This catch sits inside a drill press belt cover and holds the lid down until its captive screw is backed out. Tray and lid meet at a seam; their walls are 0.9 mm thick and lean inward by 4° going away from it, the tray's 33 mm down and the lid's 56 mm up. The screw crosses the lid's wall 17 mm above the seam. On its inner end is a plastic nut with a collar 10.7 mm across and 2.5 mm thick, and behind that a neck of 8 mm. Screwed home, the collar lies 7.7 to 10.2 mm inside the lid's wall; backed out by 4.2 mm, the neck takes that place. The lid comes down over the catch from above. A hand may tug at the locked lid with 100 N. 5,000 a year.

Collar and neck suggest a fork: a slot that lets the neck pass, with an eye that traps the collar. The slot is 8.6 mm wide and the eye 11 mm across, so a 10.7 mm collar can't leave upward.

The catch is stamped from 1.21 mm DC01 strip, 21 mm wide. Its foot reaches 22 mm down the inside of the tray's wall, where it is spot welded. A 50° joggle then carries it inward, and the fork runs parallel to the lid's wall at 8.5 mm. There the sheet lies wholly within the collar's thickness when locked, and beside the neck when released.

The prongs reach 30 mm above the seam, with rounded tips that lead the neck in as the lid comes down. Beside the eye each is 5 mm wide. A 100 N tug acts about 9.7 mm to the side of the foot, which bends the joggle's lower end: 100 × 9.7 / 5.1 = 190 MPa. That is near the yield of this soft steel, so the tug is to be tested.

CAD program (OpenSCAD, mm):

```openscad
// Lid catch. A fork inside the tray's near wall; its slot passes the neck of the catch nut, and its eye takes the collar. y = 0 is the wall's outside at the seam.

$fn = 96;

COVER_T = 0.91;
COVER_SLOPE = 4;
TAB_R = 2;
CATCH_Z = 17;
CATCH_W = 21;
CATCH_T = 1.21;
CATCH_FOOT = 22;
CATCH_BEND_R = 1.8;
CATCH_JOGGLE = 50;
CATCH_GAP = 8.5;
FORK_L = 30;
FORK_SLOT = 8.6;
FORK_EYE = 11;
FORK_TIP_R = 4;
BEND_STEPS = 24;
eps = 0.01;

function polar(r, angle) = r * [cos(angle), sin(angle)];

function reverse(list) = [for (i = [len(list) - 1 : -1 : 0]) list[i]];

// One side of a bent strip, at a distance left of its heading.
function edge(p, heading, t, left, run, i = 0) =
    i == len(run) ? [p] :
    is_num(run[i]) ?
        concat([p], edge(p + polar(run[i], heading), heading, t, left, run, i + 1)) :
    let (
        angle = run[i][0],
        r = sign(angle) * (run[i][1] + (angle > 0 ? t - left : left)),
        middle = p + polar(r, heading + 90)
    )
    concat(
        [for (k = [0 : BEND_STEPS - 1]) middle - polar(r, heading + 90 + angle * k / BEND_STEPS)],
        edge(middle - polar(r, heading + 90 + angle), heading + angle, t, left, run, i + 1)
    );

// A section in (y, z). The run lists its flats (length) and bends (angle, inside radius); the metal lies left of the heading.
module bent_strip(start, heading, t, run) {
    polygon(concat(
        edge(start, heading, t, 0, run),
        reverse(edge(start + polar(t, heading + 90), heading, t, t, run))
    ));
}

// The waste outside a rounded corner, from the centre of its arc.
module corner(r) {
    difference() {
        square(r + eps);
        circle(r);
    }
}

module both_sides() {
    children();
    mirror([1, 0, 0]) children();
}

// Across, and along a wall that leans by the slope from the seam.
module on_wall(slope) {
    translate([0, -COVER_T, 0])
        rotate([90 + slope, 0, 0])
            children();
}

CATCH_SETBACKS = [
    (CATCH_BEND_R + CATCH_T) * tan(COVER_SLOPE + CATCH_JOGGLE / 2),
    CATCH_BEND_R * tan(CATCH_JOGGLE / 2)
];
CATCH_RUN = [
    CATCH_FOOT / cos(COVER_SLOPE) - CATCH_SETBACKS[0],
    [2 * COVER_SLOPE + CATCH_JOGGLE, CATCH_BEND_R],
    CATCH_GAP / sin(CATCH_JOGGLE) - CATCH_SETBACKS[0] - CATCH_SETBACKS[1],
    [-CATCH_JOGGLE, CATCH_BEND_R],
    FORK_L - CATCH_GAP / tan(CATCH_JOGGLE) - CATCH_SETBACKS[1]
];

module foot_corners() {
    both_sides()
        translate([CATCH_W / 2 - TAB_R, TAB_R - CATCH_FOOT / cos(COVER_SLOPE)])
            mirror([0, 1, 0]) corner(TAB_R);
}

module fork_cuts() {
    translate([-FORK_SLOT / 2, CATCH_Z])
        square([FORK_SLOT, FORK_L - CATCH_Z + 1]);
    translate([0, CATCH_Z])
        circle(d = FORK_EYE);
    both_sides() {
        translate([CATCH_W / 2 - FORK_TIP_R, FORK_L - FORK_TIP_R])
            corner(FORK_TIP_R);
        translate([FORK_SLOT / 2 + TAB_R, FORK_L - TAB_R])
            mirror([1, 0, 0]) corner(TAB_R);
    }
}

module catch() {
    difference() {
        rotate([90, 0, 90])
            linear_extrude(CATCH_W, center = true)
                bent_strip(
                    start = [-COVER_T - CATCH_FOOT * tan(COVER_SLOPE), -CATCH_FOOT],
                    heading = 90 - COVER_SLOPE,
                    t = CATCH_T,
                    run = CATCH_RUN
                );
        on_wall(-COVER_SLOPE)
            linear_extrude(CATCH_W, center = true)
                foot_corners();
        on_wall(COVER_SLOPE)
            linear_extrude(CATCH_W)
                fork_cuts();
    }
}

catch();
```
